The front end of a linear actuator for an underwater arm is open; we need the piece that closes it. Set z = 0 at the front face of the screw's bearings, plus outward.

It must hold the bearings' outer rings (47 mm outside, 33 mm inside) against the full pull of 10 kN. The actuator's tube has a 47 mm sealing bore from the bearings to z = 5.2, a lead-in to z = 6.8, a relief 50.4 mm wide to z = 8.8, and a thread M50 x 1 from there to its end at z = 16. The turning nut, 30 mm across, stands 3 mm out of the bearings. A 15 mm rod slides through, in a bush 15 x 17 x 15 and a rod seal 15 x 23 x 6. When the rod is in, its eye comes to z = 36. The tube is 56 mm outside.

Oil inside is 0.7 bar above the sea. We build 96 a year.

One turned piece can clamp the bearings, guide the rod and carry both seals, all on one axis. I use 6061, which keeps the arm light.

The inner end is a ring from 38 to 46 mm that meets only the outer rings: 10,000 / 528 mm² = 19 MPa. Behind it a recess 5 mm deep clears the turning nut. An O-ring sits at z = 3.2 in the 47 mm bore, ahead of the M50 x 1 thread. The flange's underside lies at z = 17, 1 mm clear of the tube's end, so that tightening loads the bearings first. Each of the two paired bearings may be 0.25 mm under its nominal width, so the gland may go in 0.5 mm further: with a gap of 0.2 mm the flange could land with the rings still 0.3 mm loose, while 1 mm leaves 0.5 mm to spare. The thread's tip lies at z = 8, 1.2 mm from the inner end of the tube's relief, and keeps 0.7 mm there with the narrowest bearings.

The bush lies from z = 5 to 20 and the rod seal from z = 22 to 28, at the outer end, where it wipes the rod. The nose ends at z = 28, 8 mm short of the eye. Two 4 mm holes in the 52 mm flange take a pin spanner.

The model, in CadQuery:

```python
"""Actuator gland. It clamps the bearings' outer rings. The brief's z = 0 lies at z = 170 here; plus is outward in both."""

import math
import cadquery as cq

RAM_TUBE = (19, 186)
RAM_END = 198
ROD_D = 15
RAM_BEARING_Z = 146
NUT_BEARING_L = 24
SLIP = 0.06
SIDES = (1, -1)


def section(points):
    """Half of a turned piece's section, from (diameter, z)."""
    return cq.Workplane("XZ").polyline([(d / 2, z) for d, z in points]).close()


def male(d, pitch, tip, shoulder):
    """An outside thread from its chamfered tip to the relief at its shoulder."""
    way = math.copysign(1, shoulder - tip)
    root, relief = d - 1.5 * pitch, shoulder - way * (2 if pitch <= 1 else 2.5)
    return [(root, tip), (d, tip + way * 0.75 * pitch), (d, relief), (root, relief), (root, shoulder)]


def groove(d, z, way=1, cord=2):
    """An O-ring's groove in a spigot for the bore d: 20% squeeze."""
    half, root = way * {2: 1.325, 3: 1.8}[cord], d - 1.6 * cord
    return [(d - SLIP, z - half), (root, z - half), (root, z + half), (d - SLIP, z + half)]


GLAND_Z, GLAND_SEAT = RAM_BEARING_Z + NUT_BEARING_L, RAM_TUBE[1] + 1  # the bearing pair may be 0.5 under its nominal width
GLAND_RING_Z, GLAND_THREAD_Z = GLAND_Z + 3.2, GLAND_Z + 8.8
RAM_GLAND_HOLES = [(s * 22, 0) for s in SIDES]  # for a pin spanner

start, seat, top = GLAND_Z, GLAND_SEAT, RAM_TUBE[1] + 4
spigot = [(46, start), (47 - SLIP, start + 0.5), *groove(47, GLAND_RING_Z), (47 - SLIP, GLAND_THREAD_Z - 0.8), *male(50, 1, GLAND_THREAD_Z - 0.8, seat)]
seal = [(ROD_D + 9, RAM_END), (ROD_D + 8, RAM_END - 0.5), (ROD_D + 8, RAM_END - 6), (ROD_D + 1, RAM_END - 6)]
guide = [(ROD_D + 1, start + 20), (ROD_D + 2, start + 20), (ROD_D + 2, start + 5.5), (ROD_D + 3, start + 5), (38, start + 5), (38, start)]

gland = (
    section([*spigot, (52, seat), (52, top), (36, top), (36, RAM_END), *seal, *guide])
    .revolve(360, (0, 0, 0), (0, 1, 0))
)

# the flange's and the nose's outer rims
gland = gland.edges("%CIRCLE").edges(cq.selectors.RadiusNthSelector(-1)).edges(">Z").fillet(1)
gland = gland.faces(">Z").edges(cq.selectors.RadiusNthSelector(-1)).fillet(2)

gland = (
    gland.copyWorkplane(cq.Workplane("XY", origin=(0, 0, top)))
    .pushPoints(RAM_GLAND_HOLES)
    .hole(4, 2.5)
)

result = gland
```
